One end of our tree-shaped book cart needs a trunk that also holds a branch. Build quantity is 5,000 a year.

Heights are from the floor. The trunk stands against the outer face of a 9 mm panel, on its centreline; the panel runs from 43 to 576 mm there. It must hide four screw heads, 7 mm across, at 117.5, 277.5, 357.5 and 517.5 mm. Two 4 mm screws with a 2.8 mm core come out of the panel at 62 and 563 mm and reach 16.5 mm beyond it.

The branch is a round peg, 11.9 mm thick, that needs a glued seat 17 mm long. It leaves the trunk's face at 408 mm and rises 27 degrees from horizontal. A child may pull it with 90 N in any horizontal direction, 76 mm along the peg. Nothing may stand higher than 700 mm. Children grip the trunk to push the cart.

The peg's seat sets the thickness. A 12 mm hole that slants 17 mm deep reaches 17.9 mm into the wood at its deepest corner, so a 22 mm post keeps 4 mm behind it.

I use pine, varnished to look like a trunk. At 32 mm wide it covers the 7 mm screw heads. It starts level with the panel at 43 mm and rises to 610 mm, which gives a hand something to push.

A sideways pull, 90 mm out from the panel, pries the post over its back edge, 12 mm from the screws. They share 90 × 90 / 12 = 675 N, which samples must prove. Both pilots are 2.8 mm wide and 17 mm deep, and stay blind.

The end corners have a 14 mm radius and the long edges 4 mm. The post is sawn from planed strip, drilled and rounded on the router; the peg's hole is then bored in a slanted jig.

The part in OpenSCAD (millimetres):

```openscad
// Peg post.

$fn = 96;

HEIGHT = 610;
BOARD_T = 9; // one MDF sheet for sides, shelves, dividers and rails
SIDE_FOOT = 43;
POST_W = 32;
POST_T = 22;
POST_END_R = 14;
POST_EDGE_R = 4;
PEG_Z = 408;
PEG_SLOPE = 27;
PEG_D = 12;
PEG_SEAT = 17;
CORE = 2.8;
FACE_SCREW_LENGTH = 25; // into a post or bar
FACE_SCREW_PILOT = CORE;
SINK = 0.5; // countersunk heads lie below the face
SPARE = 1; // a blind hole's depth beyond what goes into it; half of it where the wood behind is thin
POST_SCREWS = [62, 563]; // heights, both open to the key: under the bottom shelf, and over the upper divider
FACE_PILOT = FACE_SCREW_LENGTH + SINK - BOARD_T + SPARE / 2;
eps = 0.01;

// A round post end corner, with its upper and lower edges rounded
module post_corner() {
    rotate_extrude()
        hull() {
            square([POST_END_R - POST_EDGE_R, POST_T]);
            for (z = [POST_EDGE_R, POST_T - POST_EDGE_R])
                translate([POST_END_R - POST_EDGE_R, z])
                    circle(r = POST_EDGE_R);
        }
}

// Lies on its back; y is the height above the floor.
module post() {
    // The far post carries no peg
    difference() {
        hull()
            for (x = [-1, 1] * (POST_W / 2 - POST_END_R),
                 y = [SIDE_FOOT + POST_END_R, HEIGHT - POST_END_R])
                translate([x, y, 0])
                    post_corner();

        for (y = POST_SCREWS)
            translate([0, y, -eps])
                cylinder(d = FACE_SCREW_PILOT, h = FACE_PILOT + eps);
    }
}

module peg_hole() {
    translate([0, PEG_Z, POST_T]) // on the post
        rotate([-PEG_SLOPE, 0, 0])
            cylinder(d = PEG_D, h = 2 * PEG_SEAT, center = true);
}

difference() {
    post();
    peg_hole();
}
```
